- Upright of a robot's pedestal. It joins a foot plate to a top plate and carries a palletizing arm.
- Datum: floor at z = 0, swivel axis at x = y = 0.
- The foot plate's upper face is at z = 31.75, the top plate's underside at z = 968.25.
- A closed cable well hangs inside, from the top down to z = 624. It fills x −135 to 65 and y ±50, with corners rounded 8; screw heads stand 6 mm proud of one long side.
- Four upright gussets, 12.7 mm thick, meet the outside at the middle of each side, up to 240 mm above the foot plate.
- Stay within 350 mm square, inside the arm's holding-down screws.
- Loads: 9,300 N m of overturning, 4,900 N m of twist, 6.5 kN of weight.
- Tilt under load shows at the tool, 2 m out.
- Indoors. 800 a year.

The well sits off centre, which speaks for a square section. A round tube of 300 with a 10 wall has an inside radius of 140, but the well's rear corners reach 142. Square tube of 300 x 10 leaves 5 mm behind the well, and its flat sides suit the gussets.

Strength is no issue: 9.3 x 10⁶ N mm on a section modulus of 1.048 x 10⁶ mm³ is 9 MPa. Stiffness matters more. The same moment tilts the top by 0.26 mm per metre, about half a millimetre at the tool.

S235 hollow section is cheap, welds well and needs only two saw cuts, 936.5 mm apart. Its corners are rounded 20 outside and 10 inside, as rolled. There are no holes to drill. It is painted together with the plates.

CAD program (OpenSCAD, mm):

```openscad
// Column. Here z = 0 is its lower end, which stands on the foot plate, 31.75 above the floor.

$fn = 96;

PEDESTAL_H = 1000;
COLUMN = 300;
COLUMN_WALL = 10;
PLATE_T = 31.75;
eps = 0.01;

column_h = PEDESTAL_H - 2 * PLATE_T;


module oblong(width, height, r) {
    offset(r = r)
        square([width - 2 * r, height - 2 * r], center = true);
}


module column() {
    difference() {
        linear_extrude(height = column_h)
            oblong(COLUMN, COLUMN, 2 * COLUMN_WALL);
        translate([0, 0, -eps])
            linear_extrude(height = column_h + 2 * eps)
                oblong(COLUMN - 2 * COLUMN_WALL, COLUMN - 2 * COLUMN_WALL, COLUMN_WALL);
    }
}

column();
```
